Fitters must be able to read the type and air data on a gripper already bolted to its machine, so each of the 1,000 grippers a year needs an identification plate, supplied blank for printing. It goes on a flat nickel-plated steel side, on the half toward the air ports: from the middle of the side's front edge, that half runs to x 29.3, raised screw heads 1.2 mm high end at y 4.95, and the host's adapter may cover everything from y 16 back. Expect grease and wiping hands in a dry hall.

The free field is 29.3 mm long and about 11 mm high, between the screw heads and the adapter. A rectangle of 28 × 10 mm fills most of it and leaves a narrow margin on every side, so the print can be as large as the place allows.

It is self-adhesive PET film, 0.15 mm thick. PET stands grease and wiping, and the film needs no holes in the steel. It also stays well below the 1.2 mm screw heads, which take the knocks first. The blank is laser-cut to a plain rectangle.

The model, in build123d:

```python
"""Label. The self-adhesive type plate, without its print.
Its origin is the middle of the glued face, which lies at x 14.8, y 10.1 from the middle of the side's front edge; Z points away from the steel."""

from build123d import *

LABEL_LENGTH = 28
LABEL_WIDTH = 10
LABEL_THICKNESS = 0.15
ON_FACE = (Align.CENTER, Align.CENTER, Align.MIN)

with BuildPart() as label:
    Box(LABEL_LENGTH, LABEL_WIDTH, LABEL_THICKNESS, align=ON_FACE)

result = label.part
```
